We need a static seal for a 200 bar water joint on a flying washer.

A steel pipe with an M8 × 1 thread and a 5 mm bore screws into a port. From the port's mouth:
- the thread is tapped to 14 mm;
- a 7 mm hole goes on to a flat floor at 16 mm;
- a 5 mm water passage leaves through the floor.

The pipe's square end presses the seal against that floor. At least 10 mm of pipe must stay in the port. The tightening torque is 4 N m. The joint has to seal on this face alone, because nothing else stops the pipe. It sees detergent, and it is opened only for repair, when a new seal is fitted. There are two joints in each aircraft, so 120 a year plus spares.

A metal that yields under the pipe's end will fill the turning marks on both faces, so I choose soft copper, turned from bar and then annealed. Bar is mostly sold drawn hard, and a ring left that way would yield only at about 200 MPa or more, which this pipe doesn't reach.

With 4 N m on an M8 thread and a torque factor of 0.2, the pipe presses with about 2,500 N. Its end touches the ring between 5 and 6.8 mm diameter, about 17 mm². That is 150 MPa, enough to crush soft copper. Water at 200 bar on the 6.8 mm circle pushes back with only about 730 N.

The ring is 6.8 mm outside, so it drops into the 7 mm hole with 0.2 mm of play. Its bore is 4.5 mm, smaller than the pipe's, so the pipe's inner edge stays backed even when the ring lies to one side.

It is 4 mm long. The pipe then stops 12 mm inside the port, and the ring is long enough to handle.

CAD program (build123d, mm):

```python
"""Seal ring."""

from build123d import *

PIPE_THREAD = 12
SEAL_D, SEAL_BORE = 6.8, 4.5  # each end of the pipe crushes a copper ring on its port's floor
PORT_DRILLED = 16
CUT = Mode.SUBTRACT


def level(z):
    return Plane.XY.offset(z)


d = SEAL_D
bore = SEAL_BORE
z0 = PIPE_THREAD
z1 = PORT_DRILLED

with BuildPart() as part:
    with BuildSketch(level(z0)):
        Circle(d / 2)
        if bore:
            Circle(bore / 2, mode=CUT)
    extrude(amount=z1 - z0)

result = part.part
```
